A piston rod slides up and down in a blind bore in an aluminium casting, and needs a bearing there.

- Rod: stainless steel, 11.95 mm in diameter, greased at assembly. It enters from above and strokes 7.5 mm, 20,000 times a year.
- Seat in the casting: 15 mm bore with a shoulder at the bottom, which is the datum. The rod's end stands 5.2 mm above the shoulder at the top of the stroke and passes below it at the bottom.
- The rod's wider head comes down to 15 mm above the shoulder.
- Side load: about 100 N, from unequal friction in the linkage that the rod drives.
- The casting must not be strained by the fitting.
- Make 400 a year.

Stainless steel running on aluminium would gall, so the bearing is phosphor bronze, turned from bar. The bore is 12 mm, which gives the rod 0.05 mm of play.

It is 12 mm long, and 3 mm short of the rod's head at the bottom of the stroke. At the top only 6.8 mm of the rod is engaged. The pressure there is 100 / (12 × 6.8) = 1.2 MPa, which is low for greased bronze.

A press fit would strain the casting, so the outside is 14.95 mm, a slip fit to be held by retaining compound. A long, slim chamfer at the lower end guides the bush into its seat. The bore has a 0.5 mm chamfer at the top, where the rod enters.

The model, in build123d:

```python
"""Rod bush."""

from build123d import *

BUSH_D = 15
BUSH_H = 12
SHANK_D = 12
RUN = 0.05
LEAD = 0.5


def half_section(points):
    """The sketch of a turned piece, from its corners as (radius, height)."""
    with BuildSketch(Plane.XZ) as section:
        Polygon(*points, align=None)
    return section.sketch


with BuildPart() as bush:
    r, bore = (BUSH_D - RUN) / 2, SHANK_D / 2
    revolve(half_section([(bore, 0), (r - 0.3, 0), (r, 1), (r, BUSH_H - 0.3), (r - 0.3, BUSH_H), (bore + LEAD, BUSH_H), (bore, BUSH_H - LEAD)]), Axis.Z)

result = bush.part
```
